- Side wall of a robot cell's cabinet, on the side where mains and air enter.
- Datum: the arm's axis (x = 0, y = 0) and the floor. The frame's top is at 118 mm.
- Outer face at y = 325 up to 760 mm, then drawn in to 156 mm at 1,058, where a narrower roof meets it.
- Roof underside: level at 1,056 from x = -165 to 170, then falling 19° into a rounded end wall at x = 1,054, with an inside radius of 198 mm between them. Four M5 studs point down from the slope, about 70, 290, 505 and 720 mm from its crest and 16 mm inside its edge.
- The end wall is held by M4 screws at y = 311, heights 180, 380 and 580.
- The front wall, 2 mm sheet at x = -165 to -163, meets this wall's inner face and is welded to it.
- The frame's sill has M5 threads at height 147, x = -120, 90, 771 and 1,029.
- Devices (x, height): M16 cable gland (960, 260), M16 air fitting (790, 520), isolator (930, 650) with a 10 mm shaft and M4 screws at ±24, air valve (790, 650) with M4 screws at ±30, M6 earth stud (900, 260) welded to the inner face for the supply's earth.
- Dust. 40 a year.

The wall must follow a knee, carry the roof's edge and take several devices, so it is one laser-cut sheet of 2 mm DC01 with folds where a neighbour needs a face.

A single 29.5° fold at 760 mm makes the knee. The upper edge turns inward in two 28 mm ledges, one under the level roof and one under the slope. The sloping ledge has 6.6 mm holes for the M5 studs, so nuts inside draw the roof down and small errors of both sheets are taken up. A 26 mm flange behind the end wall has holes for three press-in M4 nuts, because 2 mm of sheet is too thin for a thread.

The lower edge stays 1 mm above the frame. The sill holes are 6.6 mm for M5, again for adjustment.

Gland and air fitting get 16.4 mm holes and the isolator's shaft 12 mm. The valve also gets press-in nuts, so it is fitted from outside. The panel is powder coated after it is welded into the cabinet. The earth stud needs no hole; it is welded on before the coating and masked, so that its terminal meets bare metal.

The part in FreeCAD (millimetres):

```python
"""Far side."""

import math
import FreeCAD as App
import Part
from FreeCAD import Vector

ALONG = Vector(1, 0, 0)
RIGHT = Vector(0, 1, 0)
LEFT = Vector(0, -1, 0)
UP = Vector(0, 0, 1)
CLEAR = {3: 3.4, 4: 4.5, 5: 5.5, 6: 6.6, 8: 9, 10: 11, 12: 13.5, 16: 18}
CLINCH = {3: 4.2, 4: 5.4, 6: 8.7}  # holes for self-clinching nuts and standoffs


def sin(degrees):
    return math.sin(math.radians(degrees))


def cos(degrees):
    return math.cos(math.radians(degrees))


def block(x0, x1, y0, y1, z0, z1):
    return Part.makeBox(x1 - x0, y1 - y0, z1 - z0, Vector(x0, y0, z0))


def through(d, at, way):
    """A hole through the sheet, from a point on the face that looks the given way."""
    return Part.makeCylinder(d / 2, SKIN_T, at, way * -1)


def grid(xs, ys):
    return [(x, y) for x in xs for y in ys]


def both(value):
    return (-value, value)


def facing(origin, way, x_way):
    """A place whose Z points the given way."""
    return App.Placement(origin, App.Rotation(x_way, way.cross(x_way), way, "ZXY"))


def normal(place):
    return place.Rotation.multVec(UP)


def folded(points, thickness):
    """The section of a folded sheet: points is one face, the metal lies to its left, and so does the bend; the inner radius is one thickness."""
    a, corner, b = [Vector(x, y, 0) for x, y in points]
    left_a, left_b = [UP.cross(way).normalize() for way in (corner - a, b - corner)]
    middle = (left_a + left_b).normalize()
    centre = corner + (left_a + left_b) * (2 * thickness / (1 + left_a.dot(left_b)))
    outside, inside = [[centre - way * r for way in (left_a, middle, left_b)] for r in (2 * thickness, thickness)]
    return Part.Face(Part.Wire([
        Part.makeLine(a, outside[0]),
        Part.Arc(*outside).toShape(),
        *Part.makePolygon([outside[2], b, b + left_b * thickness, inside[2]]).Edges,
        Part.Arc(*inside[::-1]).toShape(),
        *Part.makePolygon([inside[0], a + left_a * thickness, a]).Edges,
    ]))


def outline(points, middle):
    """A face with straight sides from point to point, closed by an arc through middle."""
    points = [Vector(x, y, 0) for x, y in points]
    arc = Part.Arc(points[-1], Vector(middle[0], middle[1], 0), points[0]).toShape()
    return Part.Face(Part.Wire([*Part.makePolygon(points).Edges, arc]))


def swept(section, plane, start, end):
    """A section that lies in a plane, drawn out along the plane's normal."""
    solid = section.extrude(Vector(0, 0, end - start))
    solid.Placement = plane * App.Placement(Vector(0, 0, start), App.Rotation())
    return solid


TUBE = 80
FRAME_LOW = 38
FRAME_TOP = FRAME_LOW + TUBE
GLAND_HOLE = 16.4
SILL_SCREW_Z = 147
SILL_SCREWS = (-120, 90, 771, 1029)
SKIN_T, CAB_X0, CAB_X1, CAB_HALF, CAB_LOW, KNEE_Z, CAB_TOP, CREST_X = 2, -165, 1056, 325, FRAME_TOP + 1, 760, 1058, 170
SIDE_LEAN, SLOPE, NOSE_R = 29.5, 19, 200
NOSE_X = CAB_X1 - NOSE_R
NOSE_Z = CAB_TOP - (NOSE_R - (NOSE_X - CREST_X) * -sin(SLOPE)) / cos(SLOPE)
EDGE_GAP, END_FLANGE, END_SCREW_Y, END_SCREW_Z = 0.3, 26, 311, (180, 380, 580)
LEDGE_W = 28
TOP_LEDGE = (-120, 55)
SLOPE_LEDGE = (30, 770)
STUD_IN = 16
STUD_PLACES = (40, 260, 480, 700)
MAINS_AT, ISOLATOR_AT, AIR_INLET, AIR_VALVE_AT = (960, 260), (930, 650), (790, 520), (790, 650)
ISOLATOR_SCREWS, ISOLATOR_SHAFT, AIR_VALVE_SCREWS = grid(both(24), both(24)), 12, grid(both(30), [0])
ON_SLOPE = facing(Vector(CREST_X, 0, CAB_TOP), Vector(sin(SLOPE), 0, cos(SLOPE)), Vector(cos(SLOPE), 0, -sin(SLOPE)))


def half_width(z):
    return CAB_HALF - max(z - KNEE_Z, 0) * sin(SIDE_LEAN) / cos(SIDE_LEAN)


def on_nose(angle, inset):
    return NOSE_X + (NOSE_R - inset) * cos(angle), NOSE_Z + (NOSE_R - inset) * sin(angle)


def knee_angle(inset, z=KNEE_Z):
    return math.degrees(math.asin((z - NOSE_Z) / (NOSE_R - inset)))


def crest(inset):
    return CREST_X - inset * sin(SLOPE / 2) / cos(SLOPE / 2), CAB_TOP - inset


def ledge(start, end, roof):
    """The edge of the side at -y under a stretch of the roof, and its length: Z runs along it, and X inward along the roof's underside."""
    a, b = [Vector(at.x, -half_width(at.z), at.z) for at in [roof.multVec(Vector(u, 0, -SKIN_T)) for u in (start, end)]]
    way = (b - a).normalize()
    return facing(a, way, normal(roof).cross(way)), (b - a).Length


LEDGES = [ledge(*TOP_LEDGE, App.Placement(Vector(0, 0, CAB_TOP), App.Rotation())), ledge(*SLOPE_LEDGE, ON_SLOPE)]
ROOF_STUDS = [LEDGES[1][0].multVec(Vector(STUD_IN, 0, u)) for u in STUD_PLACES]


def plain_side():
    """The side at -y: upright to the knee, then leaning in, with ledges under the roof and a flange under the end wall."""
    inset, t = SKIN_T + EDGE_GAP, SKIN_T
    tangent = 2 * t * sin(SIDE_LEAN / 2) / cos(SIDE_LEAN / 2)
    low, end = KNEE_Z - tangent, CAB_X1 - SKIN_T
    upright = facing(Vector(0, -CAB_HALF, 0), LEFT, ALONG)
    leaning = facing(Vector(0, -CAB_HALF, KNEE_Z), Vector(0, -cos(SIDE_LEAN), sin(SIDE_LEAN)), ALONG)
    up = lambda x, z: (x, (z - KNEE_Z) / cos(SIDE_LEAN))
    a0, a1 = knee_angle(inset, low), knee_angle(inset, KNEE_Z + tangent * cos(SIDE_LEAN))
    knee_x = on_nose(a1, inset)[0]
    flange_z = (SILL_SCREW_Z + 16, NOSE_Z - 8)

    lower = outline([on_nose(a0, inset), (CAB_X0, low), (CAB_X0, CAB_LOW), (end - EDGE_GAP, CAB_LOW), (end - EDGE_GAP, flange_z[0] - 3),
                     (end - 2 * t, flange_z[0] - 3),
                     (end - 2 * t, flange_z[1] + 3), (end - EDGE_GAP, flange_z[1] + 3), on_nose(0, inset)],
                    on_nose(a0 / 2, inset))
    knee = folded([(2 * tangent * sin(SIDE_LEAN) - CAB_HALF, KNEE_Z + 2 * tangent * cos(SIDE_LEAN)), (-CAB_HALF, KNEE_Z), (-CAB_HALF, low - tangent)], t)
    upper = outline([up(*on_nose(90 - SLOPE, inset)), up(*crest(inset)), up(CAB_X0, CAB_TOP - inset), (CAB_X0, tangent), (knee_x, tangent)],
                    up(*on_nose((a1 + 90 - SLOPE) / 2, inset)))
    panel = swept(lower, upright, 0, -t)
    panel = panel.fuse(swept(knee, facing(Vector(0, 0, 0), ALONG, RIGHT), CAB_X0, knee_x - 3)).removeSplitter()
    panel = panel.fuse(swept(upper, leaning, 0, -t)).removeSplitter()

    for edge, length in LEDGES:
        down = edge.inverse().multVec(edge.Base + normal(edge).cross(normal(leaning)) * 9)
        relief = block(-3, length + 3, -6, 3, -t - 1, 1)
        relief.Placement = facing(edge.Base, normal(leaning), normal(edge))
        panel = panel.cut(relief)
        panel = panel.fuse(swept(folded([(LEDGE_W, 0), (0, 0), (down.x, down.y)], t), edge, 0, length)).removeSplitter()
    panel = panel.cut([through(CLEAR[6], stud, normal(ON_SLOPE)) for stud in ROOF_STUDS])

    flange = folded([(end - 10, -CAB_HALF), (end, -CAB_HALF), (end, END_FLANGE - CAB_HALF)], t)
    panel = panel.fuse(swept(flange, App.Placement(), *flange_z)).removeSplitter()
    panel = panel.cut([through(CLEAR[6], Vector(x, -CAB_HALF, SILL_SCREW_Z), LEFT) for x in SILL_SCREWS])
    return panel.cut([through(CLINCH[4], Vector(end, -END_SCREW_Y, z), ALONG) for z in END_SCREW_Z])


panel = plain_side().mirror(Vector(0, 0, 0), RIGHT)
for at, d, holes in ((MAINS_AT, GLAND_HOLE, [(0, 0)]), (AIR_INLET, GLAND_HOLE, [(0, 0)]), (ISOLATOR_AT, ISOLATOR_SHAFT, [(0, 0)]),
                     (ISOLATOR_AT, CLEAR[4], ISOLATOR_SCREWS), (AIR_VALVE_AT, CLINCH[4], AIR_VALVE_SCREWS)):
    panel = panel.cut([through(d, Vector(at[0] + x, CAB_HALF, at[1] + z), RIGHT) for x, z in holes])

result = panel.removeSplitter()
Part.show(result)
```
